A servo motor behind a robot's elbow drives one wrist axis through a spur pair. Design the gear on the motor's shaft.

- Shaft: 19 mm diameter, from a shoulder at z = 0 to z = 33, with a 6 x 6 x 28 key and an M6 thread in its end.
- Mating wheel: 46 teeth, module 2, 20° pressure angle, from z = 37 to 49, on a parallel axis 70 mm away.
- A second wheel on that axis, 86 mm in diameter, stands at z = 21 to 33. The gear must come out past it with the motor, straight back through a 58 mm hole.
- Peak torque 14 N m, speed to 4,000 rpm, in grease.
- Backlash of the pair: about 0.12 mm.
- 1,500 a year, one per robot.

The centre distance gives 24 teeth: 2 x (46 + 24) / 2 = 70 mm. Their 52 mm tip circle passes the rear wheel with 70 − 43 − 26 = 1 mm to spare.

The shaft ends before the mating wheel begins, so the teeth stand on the end of a long hub. The hub is 34 mm in diameter and runs back to the shaft's shoulder. The teeth span z = 36 to 50, 1 mm beyond the wheel on each side. An M6 screw and a washer on the front face draw the gear home.

At 14 N m the flanks see about 590 MPa before load factors, and tempered 42CrMo4 bears 770. The blank is turned from bar that is already tempered, broached and ground in the bore, and hobbed last, so no heat treatment can distort the teeth. The slim hub lets the hob run out. Each gear's teeth are thinned by 0.06 mm.

The part in build123d (millimetres):

```python
"""Bend pinion."""

import math
from functools import cache
from typing import NamedTuple
from build123d import *

X, Y, Z = Vector(1, 0, 0), Vector(0, 1, 0), Vector(0, 0, 1)
ORIGIN = (0, 0, 0)
PITCH = {3: 0.5, 4: 0.7, 5: 0.8, 6: 1, 8: 1.25, 10: 1.5, 12: 1.75, 16: 2, 20: 2.5}
LEAD = 0.5  # lead-in chamfer
MODULE, PRESSURE_ANGLE, BACKLASH = 2, 20, 0.06  # each gear's teeth are thinned by the backlash
DRILL_POINT = 140


class Seat(NamedTuple):
    """A round machined floor at `at`, with its wall; rough and cored: what the casting leaves open in floor and wall. A fit has a lead-in."""
    at: tuple
    up: Vector
    d: float
    height: float
    rough: float = 0
    fit: bool = False
    cored: float = 0


class Flat(NamedTuple):
    """A face that is milled right across."""
    at: tuple
    up: Vector
    size: tuple
    height: float


class Key(NamedTuple):
    """A parallel key to DIN 6885; seat is its depth in the shaft, gap the room over its back."""
    w: float
    h: float
    length: float
    seat: float
    gap: float = 0.3

    def reach(self, d):
        return d / 2 + self.h - self.seat + self.gap


def face_at(at, up):
    return Plane(at, x_dir=Y if abs(up.X) > 0.99 else X if abs(up.X) < 0.01 else up.cross(Z), z_dir=up)


def on(at, up=Z, turn=0):
    return face_at(at, up).location * Rot(0, 0, turn)


def polar(r, angle):
    return r * math.cos(math.radians(angle)), r * math.sin(math.radians(angle))


def box(x0, x1, y0, y1, r=0):
    return [(x0, y0, r), (x1, y0, r), (x1, y1, r), (x0, y1, r)]


def outline(corners):
    """A sketch through corners (x, y), (x, y, radius), or (x, y, "arc") for a point that an arc passes through."""
    marks = []
    for before, corner, after in zip([corners[-1], *corners], corners, [*corners[1:], corners[0]]):
        here, r = Vector(corner[:2]), corner[2] if len(corner) > 2 else 0
        if r and r != "arc":
            a, b = (Vector(before[:2]) - here).normalized(), (Vector(after[:2]) - here).normalized()
            half = math.radians(a.get_angle(b)) / 2
            marks += [(here + a * r / math.tan(half), False), (here + (a + b).normalized() * (r / math.sin(half) - r), True), (here + b * r / math.tan(half), False)]
        else:
            marks.append((here, r == "arc"))
    edges = [Edge.make_three_point_arc(a, b, c) if bowed else Edge.make_line(a, b)
             for (a, skip), (b, bowed), (c, _) in zip(marks, marks[1:] + marks[:1], marks[2:] + marks[:2]) if not skip and (b - a).length > 1e-6]
    anticlockwise = sum(a.cross(b).Z for (a, _), (b, _) in zip(marks, marks[1:] + marks[:1])) > 0
    return Face(Wire(edges)) if anticlockwise else outline(corners[::-1])


def chamfered(profile):
    """A turned profile (r, z, chamfer) as plain corners; a negative chamfer is a radius."""
    corners = []
    for before, corner, after in zip([profile[-1], *profile], profile, [*profile[1:], profile[0]]):
        here, size = Vector(corner[:2]), corner[2] if len(corner) > 2 else 0
        if size > 0:
            corners += [tuple(here + (Vector(other[:2]) - here).normalized() * size)[:2] for other in (before, after)]
        else:
            corners.append((*corner[:2], -size))
    return corners


def turn(profile, at=ORIGIN, up=Z, mode=Mode.ADD):
    revolve(on(at, up) * Plane.XZ.location * outline(chamfered(profile)), Axis(at, up), mode=mode)


def prism(sketch, z0, z1, mode=Mode.ADD):
    extrude(Pos(0, 0, z0) * sketch, z1 - z0, dir=Z, mode=mode)


def drill_size(holes):
    return {"drill": holes.d, "ream": holes.d - (0.2 if holes.d < 13 else 0.5), "tap": round(holes.d - PITCH.get(holes.d, 0) + 0.01, 1)}[holes.kind]


def drilled_depth(holes):
    return holes.depth + holes.beyond + {"drill": 0, "ream": 1, "tap": 2 * PITCH.get(holes.d, 1)}[holes.kind]


def hole_form(holes):
    r = holes.d / 2
    core = drill_size(holes) / 2
    if len(holes.sink) == 2:
        mouth = [(holes.sink[0] / 2, 0), (holes.sink[0] / 2, -holes.sink[1]), (r, -holes.sink[1])]
    else:
        mouth = [(holes.sink[0] / 2, 0), (r, r - holes.sink[0] / 2)] if holes.sink else [(r, 0)]
    deep = drilled_depth(holes)
    point = [(core, -holes.depth), (core, -deep), (0, -deep - core / math.tan(math.radians(DRILL_POINT / 2)))]
    return revolved([(0, 0), *mouth, (r, -holes.depth), *([(0, -holes.depth)] if holes.through else point)])


def revolved(profile):
    return Solid.revolve(Plane.XZ * outline(profile), 360, Axis.Z)


def machine(*features):
    """Takes flats and seats, then holes, out of the piece that is being built."""
    faces, holes = [], []
    for feature in features:
        if isinstance(feature, Flat):
            u, v = feature.size
            faces.append(on(feature.at, feature.up) * Solid.extrude(outline(box(-u / 2, u / 2, -v / 2, v / 2)), Z * feature.height))
        elif isinstance(feature, Seat):
            r, h = feature.d / 2, feature.height
            faces.append(on(feature.at, feature.up) * revolved([(0, 0), (r, 0), *([(r, h - LEAD), (r + LEAD, h)] if feature.fit else [(r, h)]), (0, h)]))
        else:
            form = hole_form(feature)
            holes += [on(spot, feature.up) * form for spot in feature.spots]
    for cutters in filter(None, (faces, holes)):
        add(cutters, mode=Mode.SUBTRACT)


def keyway(key, d, z0, z1):
    prism(outline(box(0, key.reach(d), -key.w / 2, key.w / 2)), z0, z1, Mode.SUBTRACT)


def half_tooth(teeth, r):
    """Half the angle that an involute tooth takes up at radius r."""
    base = MODULE * teeth / 2 * math.cos(math.radians(PRESSURE_ANGLE))
    involute = lambda a: math.tan(a) - a
    return math.degrees((math.pi * MODULE / 2 - BACKLASH) / (MODULE * teeth) + involute(math.radians(PRESSURE_ANGLE)) - involute(math.acos(min(base / r, 1))))


def flank_radii(teeth):
    pitch = MODULE * teeth / 2
    root, tip = pitch - 1.25 * MODULE, pitch + MODULE
    foot = max(root, pitch * math.cos(math.radians(PRESSURE_ANGLE)))
    return root, foot, (foot + tip) / 2, tip


def tip_d(teeth):
    return MODULE * (teeth + 2)


@cache
def gear_outline(teeth):
    """Involute teeth, one of them on +x."""
    root, foot, middle, tip = flank_radii(teeth)
    edges = []
    for k in range(teeth):
        spot = lambda r, way, n=k: polar(r, n * 360 / teeth + way * half_tooth(teeth, r))
        for way in (-1, 1):
            edges.append(Edge.make_three_point_arc(spot(foot, way), spot(middle, way), spot(tip + 0.2, way)))
            if foot > root:
                edges.append(Edge.make_line(spot(root, way), spot(foot, way)))
        edges += [Edge.make_line(spot(tip + 0.2, -1), spot(tip + 0.2, 1)), Edge.make_line(spot(root, 1), spot(root, -1, k + 1))]
    return Face(Wire(edges))


class Motor(NamedTuple):
    """The flange face is z = 0 and the shaft points to +z. stator and brake: where each ends behind the face."""
    name: str
    square: float
    flange: float
    body: float
    stator: float
    brake: float
    spigot: float
    pcd: float
    screw: tuple
    shaft: tuple
    key: Key
    oring: tuple
    grams: tuple
    plug: str = "Power plug"


WRIST_MOTOR = Motor("AC servo motor 200 V 1 kW 6.4 N m, to 4000 rpm, with shaft seal and 24 V brake", 100, 10, 92, 103, 132, 80, 115, (6, 20), (19, 38), Key(6, 6, 28, 3.5), (85, 2), (3700, 1200, 800))
MOTOR_COLLAR = 5  # the shaft's shoulder stands this far before the flange


class Gear(NamedTuple):
    """A spur gear along z: teeth over face, a hub (d, length from z = 0), a keyed bore, a recess (d, depth) for a bearing, and steps (d, z) up from the hub before the teeth."""
    teeth: int
    face: tuple
    hub: tuple
    bore: float
    key: Key = None
    recess: tuple = (0, 0)
    steps: tuple = ()

    def profile(self):
        (z0, z1), (hub, length), (recess, sunk), tip = self.face, self.hub, self.recess, tip_d(self.teeth) / 2
        sizes = [hub, *(d for d, _ in self.steps)]
        stairs = [corner for before, (d, z) in zip(sizes, self.steps) for corner in ((before / 2, z), (d / 2, z, 0.3))]
        rear = [(hub / 2, 0, LEAD), *stairs, (sizes[-1] / 2, z0)] if z0 else [(recess / 2, sunk), (recess / 2, 0, LEAD)] if sunk else []
        front = [(hub / 2, z1), (hub / 2, length, LEAD)] if length > z1 else []
        return [(self.bore / 2, sunk, LEAD), *rear, (tip, z0, LEAD), (tip, z1, LEAD), *front, (self.bore / 2, length, LEAD)]


def spur_gear(gear, *holes):
    with BuildPart() as piece:
        turn(gear.profile())
        prism(gear_outline(gear.teeth), -1, gear.hub[1] + 1, Mode.INTERSECT)
        if gear.key:
            keyway(gear.key, round(gear.bore), 0, gear.hub[1])
        machine(*holes)
    return piece.part


PLATE_X = 55
PINION_TEETH = {"Twist": 26, "Bend": 24, "Roll": 24}
WHEEL_X = {"Twist": 81, "Bend": 97, "Roll": 115}
PINION_X = PLATE_X + MOTOR_COLLAR
PINIONS = {name: Gear(PINION_TEETH[name], (x - 1 - PINION_X, x + 13 - PINION_X), (34, x + 13 - PINION_X), WRIST_MOTOR.shaft[0], WRIST_MOTOR.key) for name, x in WHEEL_X.items()}

result = spur_gear(PINIONS['Bend'])
```
